A technician pulls this part to free an optical module from its cage. Positions are from the module's tip, heights from its heat sink face. Sprung cage flaps rest against shoulders at 33.8 mm, in side pockets whose floors are at ±7.7 mm; a 2.4 mm pull must lift both flaps level with the shell's sides at ±9.175 mm. A notch through each shoulder is open from 3.1 to 5.5 mm high. Further forward, grooves 1.5 to 7.3 mm high have floors at ±8.65 mm. Slots below the pockets, 34.8 to 39.0 mm along and 0.85 mm deep, take the 30 N pull; 0.45 mm slots lie above. Return springs 2.0 mm across start at 66.2 mm, centred at ±7.5 mm, 6.2 mm high, pushing up to 3.7 N each. The port block between, 9.5 mm high, is bare from 71.3 mm, where the shell's 10.1 mm high cover ends, to 77.3 mm; a plastic handle joins beyond. Yearly need: 50,000.

Both flaps must lift together, so I join two arms by a bridge over the port block. One blank of 0.4 mm stainless steel 304 gives everything in a progressive die, with inside bend radii of 0.4 mm.

Each arm dips onto the pocket's floor, where a flap cannot press it further in. Its tip forms a 25° cam, 2.0 mm high to pass the notch. The rounded crest gives the flap no flat to rest on.

Lugs 1.8 mm long run in the 4.2 mm slots, which leaves the 2.4 mm stroke. They reach 0.7 mm into the slots, so 15 N on 0.4 x 0.7 mm is 54 MPa. Upper lugs help to keep the arms from splaying.

A finger lanced from each arm and bent inward pushes the spring. The far ends are ears with two 2.0 mm holes each, through which the handle's plastic can key.

The model, in FreeCAD:

```python
"""Release slider. x runs from the module's middle and y from its tip; the heat sink face lies at z = 2.0."""

import FreeCAD as App
import Part
from FreeCAD import Vector
from math import radians, tan

WIDTH = 18.35
NOSE_Z = 12.1
COVER_END = 71.3
FRONT_Y = 77.3
STOP_Y = 4.2
SHOULDER_Y = STOP_Y + 29.6
PLAY = 0.1
STRIP = 0.4
BEND_R = 0.4
SLIDE_PLAY = 0.15
GROOVE_X, POCKET_X, GROOVE_Z = 8.65, 7.7, (3.5, 9.3)
ARM_Z = (GROOVE_Z[0] + SLIDE_PLAY, GROOVE_Z[1] - SLIDE_PLAY)
ARM_X, DIP_X, EAR_X = GROOVE_X + PLAY + STRIP / 2, POCKET_X + STRIP / 2, 8.45  # middle of the strip; the dip lies on the pocket's floor
RAMP_Y, HEEL_Y = (37.6, 40.2), SHOULDER_Y + 0.3
CAM_Z = (5.3, 7.3)
CAM_SLOPE = tan(radians(25))
CREST_X = 9.1  # the cam's corner; its rounded crest is level with the shell's side
CREST_Y = SHOULDER_Y - (CREST_X - DIP_X) / CAM_SLOPE
ARM_PATH = [(CREST_X - 0.65, CREST_Y - 0.7), (CREST_X, CREST_Y), (DIP_X, SHOULDER_Y), (DIP_X, RAMP_Y[0]), (ARM_X, RAMP_Y[1]), (ARM_X, 79.6), (EAR_X, 80.6), (EAR_X, 87.5)]
LUG_Y, LUG_Z = (34.8, 36.6), (2.8, 9.6)  # the lower lugs end the stroke; both keep the arms from splaying
BRIDGE_Y = (COVER_END + PLAY, FRONT_Y)
EAR_Z, KEY_D, KEY_Y, KEY_Z = 11.0, 2.0, 84.5, (5.5, 9.1)  # holes that key the pull tab
FINGER_Y, FINGER_X, FINGER_Z, SLIT = 66.2, 7.05, 7.6, 0.45  # spring finger: its front face, tip and lower edge
WINDOW_Y = (64.0, FINGER_Y + BEND_R)


def strip(path, thickness, r):
    """Section of a strip that follows path, with inside radius r at its bends."""
    edges = []
    for way in (path, path[::-1]):  # up one side and back down the other
        points = [Vector(x, y, 0) for x, y in way]
        along = [(q - p).normalize() for p, q in zip(points, points[1:])]
        aside = [Vector(d.y, -d.x, 0) * (thickness / 2) for d in along]
        if way is path:
            here = points[0] - aside[0]
        corner = points[0] + aside[0]
        edges.append(Part.LineSegment(here, corner).toShape())
        here = corner
        for i, point in enumerate(points[1:-1]):
            turn = along[i].getAngle(along[i + 1])
            setback = (r + thickness / 2) * tan(turn / 2)
            start = point - along[i] * setback + aside[i]
            end = point + along[i + 1] * setback + aside[i + 1]
            bulge = (along[i] - along[i + 1]).normalize() * ((end - start).Length / 2 * tan(turn / 4))
            middle = (start + end) * 0.5 + bulge
            edges.append(Part.LineSegment(here, start).toShape())
            edges.append(Part.Arc(start, middle, end).toShape())
            here = end
        corner = points[-1] + aside[-1]
        edges.append(Part.LineSegment(here, corner).toShape())
        here = corner
    return Part.Face(Part.Wire(edges))


def arm_outline():
    """One arm seen from the side, as (y, z), from the cam round to the ear and back; it is open toward the bridge."""
    (low, high), tail, ear, top = ARM_Z, ARM_PATH[0][1] - STRIP, ARM_PATH[-1][1], NOSE_Z - STRIP - BEND_R
    lower = [(tail, CAM_Z[0]), (HEEL_Y, CAM_Z[0]), (HEEL_Y, low), (LUG_Y[0], low), (LUG_Y[0], LUG_Z[0]), (LUG_Y[1], LUG_Z[0]), (LUG_Y[1], low), (ear, low)]
    upper = [(ear, EAR_Z), (BRIDGE_Y[1], EAR_Z), (BRIDGE_Y[1], top), (BRIDGE_Y[0], top), (BRIDGE_Y[0], high),
             (LUG_Y[1], high), (LUG_Y[1], LUG_Z[1]), (LUG_Y[0], LUG_Z[1]), (LUG_Y[0], high), (HEEL_Y, high), (HEEL_Y, CAM_Z[1]), (tail, CAM_Z[1])]
    return lower + upper


finger_y, bridge_z, bend_z = FINGER_Y - STRIP / 2, NOSE_Z - STRIP / 2, NOSE_Z - STRIP - BEND_R
arm = strip(ARM_PATH, STRIP, BEND_R).extrude(Vector(0, 0, NOSE_Z))
finger = strip(
    [(ARM_X, WINDOW_Y[1] + 1), (ARM_X, finger_y), (FINGER_X, finger_y)], STRIP, BEND_R,
).extrude(Vector(0, 0, ARM_Z[1] - FINGER_Z))
finger.translate(Vector(0, 0, FINGER_Z))
bridge = strip(
    [(-ARM_X, EAR_Z), (-ARM_X, bridge_z), (ARM_X, bridge_z), (ARM_X, EAR_Z)], STRIP, BEND_R,
).extrude(Vector(0, 0, BRIDGE_Y[1] - BRIDGE_Y[0]))
bridge.Placement = App.Placement(Vector(0, BRIDGE_Y[1], 0), App.Rotation(Vector(1, 0, 0), 90))

corners = [Vector(0, y, z) for y, z in arm_outline()]
outline = Part.Face(Part.makePolygon(corners + corners[:1])).extrude(Vector(WIDTH, 0, 0))
window = Part.makeBox(
    WIDTH, WINDOW_Y[1] - WINDOW_Y[0], bend_z - (FINGER_Z - SLIT),
    Vector(0, WINDOW_Y[0], FINGER_Z - SLIT),
)
keys = [Part.makeCylinder(KEY_D / 2, WIDTH, Vector(0, KEY_Y, z), Vector(1, 0, 0)) for z in KEY_Z]

side = arm.common(outline).cut([window] + keys).fuse(finger).removeSplitter()
slider = side.fuse([side.mirror(Vector(0, 0, 0), Vector(1, 0, 0)), bridge]).removeSplitter()

result = slider
Part.show(result)
```
